- Holds a rubber buffer that carries one rear corner of a robotic mower's shell, and the sensor that watches the shell move.
- Datum: top of the box cover below the buffer's centre; x across, y forward.
- Buffer: 30 mm across, its flat foot 55.4 mm above the cover, with an M8 thread 8 mm deep from below.
- Sensor: 30 x 12 x 9 mm, base level with the buffer's foot, centred at y 28; two 3 mm screws 20 mm apart in x.
- Cover: two upright M6 studs at x ±50, y 17, standing 13 mm high.
- Load: 50 N of shell weight, plus 100 N level in any direction at the buffer's top, 30 mm above its foot, when the mower pushes against an obstacle.
- Outdoors; 2,000 a year.

Buffer and sensor need one common level, 55 mm up, with a spanner's way in from below. A hat-shaped bracket in 3 mm aluminium gives both. At 2,000 a year it is laser-cut and bent, with no die to make.

The top is 71 mm wide and 60 mm long. It reaches 40 mm forward to take the sensor and 20 mm back behind the buffer. A 9 mm hole passes the buffer's bolt, and two M3 holes are tapped straight into the sheet for the sensor.

The feet turn outward, so the nuts stay in reach beside the legs. Their 7.5 mm holes leave room for the spread of two bends.

A sideways push is the worst case for the legs. With the feet taken as hinged, each leg sees 100 x 55 / 2 = 2,750 N·mm on a 3 x 60 mm section, or 31 MPa. Fore and aft, each stud pulls up to 100 x 85 / 23 / 2 = 185 N, and 30 mm of foot beside it sees about 60 MPa.

The model, in OpenSCAD:

```openscad
// Rear mount bracket. The origin lies on its top under the buffer's centre, 55.4 mm above the cover; y points backward, against the brief's y.

$fn = 96;

REAR_MOUNT = [292, 62, 407];
MOUNT_GRIP = 30;  // shell thickness at a bolt
SHEET = 3;  // aluminium of the frame
FRAME_Z = 175;  // top of the rails
BOX_H = 110;
COVER_Z = FRAME_Z + BOX_H + 2.6;
BUFFER = 30;
SENSOR_OFFSET = 28;
SENSOR_PITCH = 20;
MOUNT_DROP = MOUNT_GRIP + 1 + BUFFER;  // from the bolt's seat to the foot of the buffer
REAR_MOUNT_BOLTS = [[-50, -17], [50, -17]];
CLEAR_8 = 9;  // clearance hole, ISO 273 medium

foot = COVER_Z + 1.5 * SHEET - (REAR_MOUNT[2] - MOUNT_DROP);
half_width = 61;
web_x = 34;  // middle of the upright sheet
span = [-20, SENSOR_OFFSET + 12];  // along -y
corner_r = 5;
bend_r = 1.5 * SHEET;  // at the middle of the sheet
eps = 0.1;

// Round holes at places, depth each way.
module holes(diameter, places, depth = 12) {
    for (p = places)
        translate(p) cylinder(d = diameter, h = 2 * depth, center = true);
}

function reversed(points) = [for (i = [len(points) - 1 : -1 : 0]) points[i]];

// A symmetric outline from the corners of its right half.
function mirrored(right) = concat(right, [for (p = reversed(right)) [-p[0], p[1]]]);

function arc(centre, r, from, to, steps = $fn / 4) =
    [for (i = [0 : steps]) let (a = from + (to - from) * i / steps) centre + r * [cos(a), sin(a)]];

// One face of the bent sheet, at a distance outward from its middle line.
function sheet_face(out) = mirrored(concat(
    [[half_width + eps, foot + out]],
    arc([web_x + bend_r, foot + bend_r], bend_r - out, 270, 180),
    arc([web_x - bend_r, -SHEET / 2 - bend_r], bend_r + out, 0, 90)
));

// Sheet metal bent across x, running past span at both ends.
module folded() {
    translate([0, -span[0] + eps, 0])
        rotate([90, 0, 0])
            linear_extrude(span[1] - span[0] + 2 * eps)
                polygon(concat(sheet_face(SHEET / 2), reversed(sheet_face(-SHEET / 2))));
}

// The outline from above, with rounded corners.
module blank() {
    translate([-half_width, -span[1]])
        offset(r = corner_r) offset(delta = -corner_r)
            square([2 * half_width, span[1] - span[0]]);
}

module rear_mount_bracket() {
    difference() {
        intersection() {
            folded();
            translate([0, 0, foot - SHEET]) linear_extrude(SHEET - foot + eps) blank();
        }
        holes(CLEAR_8, [[0, 0, 0]]);
        holes(3, [for (side = [-1, 1]) [side * SENSOR_PITCH / 2, -SENSOR_OFFSET, 0]]);
        holes(7.5, [for (p = REAR_MOUNT_BOLTS) [p[0], p[1], foot]]);
    }
}

rear_mount_bracket();
```
